- The moving iron of a gas valve that opens by 0.2 mm. It hangs on flat springs and must never touch the tube round it, since friction would make the flow jump.
- Datum: the top of the upper flat spring's hub, valve shut.
- From below, a 3.02 mm stem stands 3.8 mm above the datum. This part must hold it and clamp the spring's hub over a 5 mm circle.
- Outside that circle the spring's arms bend by up to 0.27 mm.
- Tube bore: 7.2 mm.
- A stop washer lies 8.7 mm above the datum.
- A steel plate round the tube, 2.8 to 4.8 mm above the datum, feeds in the magnetic flux.
- Pull to carry: 1.8 N. Dry gas all round.

Flux enters from the side and leaves at the top, so the part is a solid cylinder of annealed magnetic stainless 430, turned from bar. It needs no plating in dry gas.

At 6.8 mm in diameter it hangs 0.2 mm clear of the tube all round. A smaller one would widen the magnetic gap. It is 8.5 mm long, which leaves exactly the 0.2 mm stroke under the washer.

The lower end is a foot, 5 mm across and 0.5 mm high. It grips only the spring's hub and keeps the wide body clear of the arms, which bend 0.27 mm at most.

A 3.0 mm bore, reamed 4.3 mm deep, takes the 3.02 mm stem as a press fit, with 0.5 mm of depth to spare. A 2.9 mm drilled hole runs on beyond the reamed length. The part weighs about 2 g, or 0.02 N, so the way the valve is mounted hardly alters its opening point.

CAD program (OpenSCAD, mm):

```openscad
// Plunger.

$fn = 96;

eps = 0.01;

POINT = 0.3;
GUIDE_BORE = 7.2;
LEAF_ROOM = 0.5;
HUB_D = 5;
STEM_BORE = 3;
PLUNGER_D = GUIDE_BORE - 0.4;
PLUNGER_LONG = 8.5;
PLUNGER_REAMED = 4.3;
PLUNGER_DRILLED = [2.9, 5];  // diameter, depth


// Revolves a half section of [diameter, z] about the z axis.
module turned(profile) {
    rotate_extrude()
        polygon([for (p = profile) [p[0] / 2, p[1]]]);
}


// Stepped hole up from z = 0, ending in a drill's point.
module bore() {
    d = PLUNGER_DRILLED[0];
    deep = PLUNGER_DRILLED[1];
    turned([
        [0, -eps],
        [STEM_BORE, -eps],
        [STEM_BORE, PLUNGER_REAMED],
        [d, PLUNGER_REAMED],
        [d, deep],
        [0, deep + POINT * d]
    ]);
}


difference() {
    turned([
        [0, 0],
        [HUB_D, 0],
        [HUB_D, LEAF_ROOM],
        [PLUNGER_D, LEAF_ROOM],
        [PLUNGER_D, PLUNGER_LONG],
        [0, PLUNGER_LONG]
    ]);
    bore();
}
```
